A vacuum pump's exhaust passes two chambers in the lower part of its filter housing. This cover closes them from the side. We need 2,000 a year.

Datum: middle of the opening, x toward the motor, y up.

- The housing's rim is 259 × 72 mm outside, and the opening 245 × 62 mm.
- A 4 mm partition hangs from the upper wall at x 53.5 and ends at mid-height in an 8 mm round nose. Air must pass beneath it and nowhere else.
- A 2 mm rubber gasket lies on rim and partition, squeezed to 1.6 mm.
- At x ±86, y 0, metal collars 10 mm across set that gap. They stand on 17 mm bosses, each tied to the lower wall by a 4 mm rib, and the gasket covers bosses and ribs too. An M6 screw comes through each from behind and ends 11 mm beyond it.
- The filter cover's lower edge is at y 36. That cover comes off every week, past this one.
- Exhaust air: up to 20 kPa above atmosphere and about 170 °C.

This is a shallow box with a partition and two screw bosses inside. Pressure die casting in A380 gives all of that in one shot with thin walls, and only the rim needs milling and the bosses tapping.

The partition is carried on inside the cover up to its roof. If it ended at the gasket, air would cross from chamber to chamber through the cover's own depth.

The screws come from behind, so the bosses are tapped M6, 13 mm deep, and the outside stays closed. The bosses are 15 mm across and land on the 10 mm collars. A height of 22 mm leaves about 5 mm of metal over the drilled holes.

The roof is 3.5 mm thick. Across the 62 mm opening, 20 kPa gives 0.75 × 0.02 × 62²/3.5² = 4.7 MPa, which is little for A380.

With air at 170 °C inside and 20 °C outside, the cover runs near (170 + 20)/2 = 95 °C if it sheds heat as readily as it takes it up. That burns at a touch, and hands come past it every week. Nothing in its look warns of that, so a 50 mm hot-surface sign (ISO 7010 W017) that bears 170 °C is stuck to the middle of the finished roof, whose flat is 64 mm high. The instructions must say to let the pump cool before the filter cover is opened.

The cover is 71 mm high, so its upper edge stays 0.5 mm below the filter cover.

The part in build123d (millimetres):

```python
"""Silencer cover.

The origin lies in the plane of the milled rim; x runs away from the motor, y up and z outward.
The middle of the opening is at x -2.5, y -123.
A 50 mm hot-surface sign is stuck to the middle of the roof; it isn't modelled.
"""

from math import radians, tan
from build123d import *

G1, G1_5, VALVE_THREAD = 33.25, 47.8, 52  # major diameters of ISO 228 G1 and G1 1/2, and of M52 x 1.5
PITCH = {4: 0.7, 5: 0.8, 6: 1, 8: 1.25, 12: 1.75, VALVE_THREAD: 1.5, G1: 2.309, G1_5: 2.309}
CORE = {4: 3.3, 5: 4.2, 6: 5, 8: 6.8, 12: 10.2, VALVE_THREAD: 50.4, G1: 30.75, G1_5: 45.25}
DRAFT, DIE_WALL, CAST_WALL = 1, 3.5, 5
SKIM = 0.6
BAND_Z = 205
STEP = 5
BODY_L = 264
EXHAUST_Z = 82
LOW_COVER_H = 22
LOW_COVER_BOSS = 15
LOW_H = 72
LOW_AT = (-STEP / 2, EXHAUST_Z - BAND_Z)
LOW_SCREWS = [(LOW_AT[0] + side * 86, LOW_AT[1]) for side in (-1, 1)]  # put in from behind
BAFFLE_X = -56  # it parts the silencer's two open chambers


def slope(length, angle=DRAFT):
    return length * tan(radians(angle))


def facing(way, x=0, y=0, z=0):
    """A frame whose z looks along -y (front), y (back), -x (left), x (right), z (up) or -z (down)."""
    x_dir, z_dir = {"front": ((1, 0, 0), (0, -1, 0)), "back": ((1, 0, 0), (0, 1, 0)), "left": ((0, -1, 0), (-1, 0, 0)),
                    "right": ((0, 1, 0), (1, 0, 0)), "up": ((1, 0, 0), (0, 0, 1)), "down": ((1, 0, 0), (0, 0, -1))}[way]
    return Plane((x, y, z), x_dir, z_dir).location


def on(frame, points, z=0):
    return [frame * Pos(x, y, z) for x, y in points]


def drafted(outline, z0, z1, draft=DRAFT):
    """The outline at z0, narrowing toward z1."""
    with BuildPart() as block:
        extrude(outline, amount=abs(z1 - z0), taper=draft)
        if z1 < z0:
            mirror(about=Plane.XY, mode=Mode.REPLACE)
    return Pos(0, 0, z0) * block.part


def pad(size, radius, z0, z1, at=(0, 0), draft=DRAFT):
    with BuildSketch() as outline, Locations(at):
        RectangleRounded(*size, radius) if radius else Rectangle(*size)
    return drafted(outline.sketch, z0, z1, draft)


def eased(solid, radius, end=-1):
    """Rounds the edges of its upper end, or with end=0 of its lower."""
    return solid.fillet(radius, solid.edges().group_by(Axis.Z)[end])


def turned(*points):
    with BuildPart() as solid:
        with BuildSketch(Plane.XZ):
            Polygon(*points, align=None)
        revolve(axis=Axis.Z)
    return solid.part


def tube(inside, outside, z0, z1):
    return turned((inside / 2, z0), (outside / 2, z0), (outside / 2, z1), (inside / 2, z1))


def boss(d, z0, z1, draft=DRAFT):
    """A round boss that is d across at its tip, z1."""
    return turned((0, z0), (d / 2 + slope(abs(z1 - z0), draft), z0), (d / 2, z1), (0, z1))


def put(solid, places, mode=Mode.ADD):
    add([place * solid for place in places], mode=mode)


def cut(*solids):
    add(solids, mode=Mode.SUBTRACT)


def bore(places, d, depth):
    put(tube(0, d, -depth, 0), places, Mode.SUBTRACT)


def drill(places, d, depth):
    put(turned((0, 0), (d / 2, 0), (d / 2, -depth), (0, -depth - slope(d / 2, 20))), places, Mode.SUBTRACT)


def tap(places, size, depth):
    drill(places, CORE[size], depth + 3 * PITCH[size])
    bore(places, size, depth)


HERE = Location()


def room_outline(size, at, wall, bosses):
    """bosses: place, diameter, and the way of the rib that ties each to a wall."""
    with BuildSketch() as room:
        with Locations(at):
            Rectangle(size[0] - 2 * wall[0], size[1] - 2 * wall[1])
        for place, boss_d, angle in bosses:
            with Locations(Location(place, angle)):
                Circle(boss_d / 2, mode=Mode.SUBTRACT)
                Rectangle(40, 4, align=(Align.MIN, Align.CENTER), mode=Mode.SUBTRACT)
        fillet(room.vertices(), 4)
    return room.sketch


def silencer_room(boss_d=17):
    return room_outline((BODY_L - STEP, LOW_H), LOW_AT, (CAST_WALL + 2, CAST_WALL), [(place, boss_d, -90) for place in LOW_SCREWS] + [((BAFFLE_X, LOW_AT[1]), 8, 90)])


def lid(size, at, room, height, roof=DIE_WALL):
    with BuildPart() as part:
        add(pad(size, 4, -SKIM, height, at))
        fillet(part.edges().group_by(Axis.Z)[-1], 3)
        cut(eased(drafted(room, -SKIM, height - roof, 1.5), 1.5))
    return part.part


def silencer_cover_casting():
    with BuildPart() as cover:
        add(lid((BODY_L - STEP, LOW_H - 1), LOW_AT, silencer_room(LOW_COVER_BOSS), LOW_COVER_H))
        put(boss(3.4, -SKIM, 16, 2), on(HERE, LOW_SCREWS), Mode.SUBTRACT)
    return cover.part


with BuildPart() as cover:
    add(silencer_cover_casting())
    split(bisect_by=Plane.XY)
    tap([facing("down", *place) for place in LOW_SCREWS], 6, 13)

result = cover.part
```
